A leg joint needs a piece that holds its main bearing in the case and also ends the joint's travel. Datum: joint axis, z = 0 at the case's face, z outward from the case.

The case is 76 mm across. The crossed roller bearing, 60 mm outside, lies flush with its face; the outer ring spans 47.3 to 60 mm in diameter and the inner ring, which turns, lies inside that. The moving link has a boss 41 mm across through the middle, and a flat face at z = 3.5 out to 62 mm. In that face is a curved groove, 5.5 wide and 5 deep, at 26 mm radius; its ends are the stops.

The drive can run into a stop with 107 N m. The leg's sideways moment, up to 180 N m, tries to tip the bearing out. The piece must not be fitted in a wrong angular position. Greasy, some sweat; 400 a year.

At 26 mm radius, 107 N m puts 4.1 kN on the stop. I make stop and clamping ring one piece of 7075, turned with a rib from which the mill leaves a lug. The lug is 5 mm wide, 5 high and about 12 long; its 56 mm² sees 73 MPa in shear. It clears the groove's floor by 0.5 mm.

The ring is 76 mm outside and 46 inside, and ends at 3 mm, 0.5 short of the link. Only a land from 51 to 59.8 mm touches the bearing's outer ring. The rest stands 0.2 mm off the case, so the screws clamp the bearing first. The ring is thin: at about 0.25 kN a screw it has bent until its rim touches the case, and of 2 kN a screw the bearing gets about 1.2 kN.

Twelve countersunk M3 screws on a 67 mm circle hold it. Against 180 N m the most loaded one sees about 4 × 180 / (12 × 0.067) = 0.9 kN. At the land's edge, 60 mm across, that is 1.0 kN, so the bearing stays clamped if each screw is tightened to 2 kN, with about 1.2 N m. Two 3 mm dowels and the screws' friction hold the ring against the stop. The 4.1 kN push on one side only, so the dowel beside the lug takes nearly all that friction leaves. With a friction of 0.1 the screws' 24 kN hold about 1.7 kN at the lug; the dowel then gets 2.1 kN, or 300 MPa in shear. Unhardened pins have no margin there, so I choose hardened dowels, which shear only at about 1000 MPa. They stand 150° apart, not opposite, so each pair of holes in the case takes the ring one way only. A knee case with one pair for the right leg and one for the left would leave the choice to the fitter: in the wrong pair the stop stands 120° off, and the knee bends only the wrong way. So I ask the knee case's designer to drill each case with its own leg's pair alone, two 3 mm holes instead of four, and to mark it right or left. The ring then fits that case one way only, and the mark keeps the case to its leg. The model below draws only the ring, without case or pins.

The model, in CadQuery:

```python
"""Bearing ring. z = 0 is the case's face, but z points into the case here, against the brief's z: the ring and its lug lie at negative z."""

import math
import cadquery as cq

CLEARANCE = {2: 2.2, 2.5: 2.9, 3: 3.4, 4: 4.5, 5: 5.5}
LEAD = 0.5  # chamfer of the ring's outer edge
BARREL_D = 76
NIP = 0.2  # outside its land the ring stands so far off the case
RING_T, RING_BORE, RING_PCD, RING_LAND = 3, 46, 67, (51, 59.8)
RING_DOWELS, RING_PIN_D = (0, 150), 3  # hardened dowels: the one beside the lug takes most of the stop's push
LUG_R = 26
LUG_W = 5
LUG_H = 5
LUG_HALF = 8


def polar(r, degrees):
    return r * math.cos(math.radians(degrees)), r * math.sin(math.radians(degrees))


def arc_slot(plane, r, half, width):
    """A slot along a circle, half degrees to each side of x."""
    outer, inner = r + width / 2, r - width / 2
    x, y = polar(r, half)
    dx, dy = polar(width / 2, half + 90)
    return (
        plane.moveTo(*polar(outer, -half))
        .threePointArc((outer, 0), polar(outer, half))
        .threePointArc((x + dx, y + dy), polar(inner, half))
        .threePointArc((inner, 0), polar(inner, -half))
        .threePointArc((x + dx, -y - dy), polar(outer, -half))
        .close()
    )


RING_PINS = [polar(RING_PCD / 2, a) for a in RING_DOWELS]
BEARING_RING = [
    (RING_BORE / 2, -RING_T),
    (BARREL_D / 2 - LEAD, -RING_T),
    (BARREL_D / 2, -RING_T + LEAD),
    (BARREL_D / 2, -NIP),
    (RING_LAND[1] / 2, -NIP),
    (RING_LAND[1] / 2, 0),
    (RING_LAND[0] / 2, 0),
    (RING_LAND[0] / 2, -NIP),
    (RING_BORE / 2, -NIP),
]


def make_bearing_ring():
    case_face = cq.Workplane("XY")
    inner_face = cq.Workplane("YX", origin=(0, 0, -RING_T))  # looks along -z

    ring = cq.Workplane("XZ").polyline(BEARING_RING).close().revolve(360, (0, 0), (0, 1))
    lug = arc_slot(cq.Workplane("XY", origin=(0, 0, -RING_T)), LUG_R, LUG_HALF, LUG_W).extrude(-LUG_H)

    return (
        ring.union(lug)
        # holes for ISO 10642 heads
        .copyWorkplane(inner_face)
        .polarArray(RING_PCD / 2, 15, 360, 12)
        .cskHole(CLEARANCE[3], 2 * 1.12 * 3, 90)
        .copyWorkplane(case_face)
        .pushPoints(RING_PINS)
        .hole(RING_PIN_D - 0.02)
    )


result = make_bearing_ring()
```
